- Tilts a small camera that is clamped through a crawler's deck. One wedge lies on each face of the deck, the second turned over, so that camera head and nut both sit square.
- Datum: the middle of a slot in the 5 mm deck, at half its thickness.
- The slot is 15.5 × 17.5 mm with 4 mm corners; the camera leans along its long side.
- The camera must look at a spot 40 mm to the side and 132.5 mm below the datum.
- Camera: M12 barrel, thread 20 mm long, head 15 mm across flats.
- Nut: 4 mm thick, 17 mm across flats.
- The aim must survive knocks and vibration.
- Spray and grit.
- 40 a year.

The angle comes from the spot: atan(40/132.5) is 17°. A sloping seat, a slanted bore and a shaped spigot in one small piece are awkward to machine and simple to print, so it is PA12 from powder. One shape serves both faces of the deck.

The spigot, 15.1 × 17.1 mm, fits the slot with 0.4 mm to spare and can turn in it by no more than 2.6°, which shifts the view by 1.8 mm, so the slot does the aiming. It is 2 mm long; two of them leave 1 mm between their ends, so the wedges always clamp on the deck. The slot also takes them half a turn round, and the camera then looks the wrong way: the upper wedge's thick side belongs toward the spot, the lower one's away from it.

The sloping faces lie 15 mm apart along the camera. With the 4 mm nut that uses 19 of the 20 mm of thread. The nut is set with medium thread locker, as nylon creeps under it and vibration could then shake it loose. The 21 mm round covers the nut's corners, which measure 19.6 mm.

The bore is 12.4 mm and follows the tilt. It leaves about 1.3 mm of wall in the spigot at the thinnest. The slope turns 29% of the nut's pull sideways, more than friction on the deck is sure to hold, so one end of the spigot leans on the slot. The wall is at least 2.2 mm there. Even without friction, a pull of 1000 N puts 292 N on that end's flat of 7.1 × 2 mm: 21 MPa, under half of what PA12 bears.

The model, in OpenSCAD:

```openscad
// Camera wedge. Two of them, one on each face of the deck, tilt a camera; its spigot in the deck's slot aims it. The origin is in the middle of that slot
$fn = 96;

DECK_T = 5;
CAMERA_THREAD = 12;
PIN_CAMERA_TILT = 17;
WEDGE_D = 21;
WEDGE_HIGH = 7.5;
WEDGE_SLOT = [15.5, 17.5, 4];
WEDGE_SPIGOT = 2;
eps = 0.01;

wide = WEDGE_SLOT[0];
long = WEDGE_SLOT[1];
corner = WEDGE_SLOT[2];

module top() {
    rotate([-PIN_CAMERA_TILT, 0, 0])
        translate([0, 0, WEDGE_HIGH])
            children();
}

module rectangle_rounded(x, y, r) {
    offset(r = r)
        square([x - 2 * r, y - 2 * r], center = true);
}

module wedge() {
    difference() {
        union() {
            difference() {
                top()
                    translate([0, 0, -2 * WEDGE_HIGH])
                        cylinder(h = 2 * WEDGE_HIGH, d = WEDGE_D);
                translate([-WEDGE_D, -WEDGE_D, DECK_T / 2 - 2 * WEDGE_D])
                    cube(2 * WEDGE_D);
            }
            translate([0, 0, DECK_T / 2 - WEDGE_SPIGOT])
                linear_extrude(WEDGE_SPIGOT + eps)
                    rectangle_rounded(wide - 0.4, long - 0.4, corner);
        }
        top()
            translate([0, 0, -2 * WEDGE_HIGH])
                cylinder(h = 2 * WEDGE_HIGH + eps, r = CAMERA_THREAD / 2 + 0.2);
    }
}

wedge();
```
